Needed: 3,600 a year of a short thrust rod for the clamp of an indoor switch. It passes through a copper blade and carries a toggle's thrust to a lever plate outside. Distances run outward from the toggle pin's axis, with the clamp shut.

- Toggle pin: 6 mm, crosswise, in a lined bush 8 mm outside and 6 mm long.
- Blade: from 7 to 27 mm, with a reamed 12 mm bore that guides the rod.
- Lever plate: 5 mm thick, inner face at 48.5 mm on the rod's axis, sloping 5 degrees, with an 8.5 mm eye on the rod's axis. The rod must also keep the plate from turning about its own bolt.
- Load: 275 N of thrust, and up to 95 N sideways from the toggle.
- Travel: 2.5 mm inward on release.
- Room: at most 11.9 mm behind the pin with the clamp released. A return spring of 9 mm outside diameter runs there, midway between the rod and an opposite one. A toggle link passes 6.4 mm to one side of the axis.
- Serviced once a year; it must not rust fast in its bore.

The rod slides in a copper bore that gets fresh grease only once a year, so it is stainless. Grade 303 cuts freely, which suits a turned part at 3,600 a year. The body is ground to 11.9 mm, for 0.1 mm of play in the blade.

It reaches 48 mm outward from the pin and fills the whole 20 mm of bore throughout the stroke, which takes the toggle's side force. There it steps down to a 6 mm tip. Inside its chamfer, the shoulder overlaps the plate's eye by 1.2 mm all round. It carries the thrust on one side, where the sloping plate comes down to 48 mm. The tip carries none of it; it reaches 10 mm out, through the plate, and keeps the plate in line.

The 8 mm cross hole leaves almost 2 mm of steel on either side of the bush, and its edge stays 3 mm clear of the blade. Pressure in the bush is 275 N / (6 x 6 mm) = 7.6 MPa. The tail ends 7 mm behind the pin's axis, which leaves 3 mm of steel behind the hole and, with the clamp released, almost 5 mm of air to the return spring.

CAD program (FreeCAD, mm):

```python
"""Push rod."""

import FreeCAD as App
import Part
from FreeCAD import Vector

toggle_bush_d = 8
rod_d = 12
rod_tail = 7
rod_shoulder = 48
rod_tip_d = 6
rod_tip = 10
easy = 0.1

rod = Part.makeCylinder((rod_d - easy) / 2, rod_tail + rod_shoulder, Vector(0, 0, -rod_tail))
rod = rod.makeChamfer(0.5, [e for e in rod.Edges if isinstance(e.Curve, Part.Circle)])

tip = Part.makeCylinder(rod_tip_d / 2, rod_shoulder + rod_tip)
top = rod_shoulder + rod_tip
tip = tip.makeChamfer(1, [e for e in tip.Edges if abs(e.CenterOfMass.z - top) < 0.01])
rod = rod.fuse(tip).removeSplitter()

hole = Part.makeCylinder(toggle_bush_d / 2, 2 * rod_d, Vector(-rod_d, 0, 0), Vector(1, 0, 0))
rod = rod.cut(hole)

result = rod
Part.show(result)
```
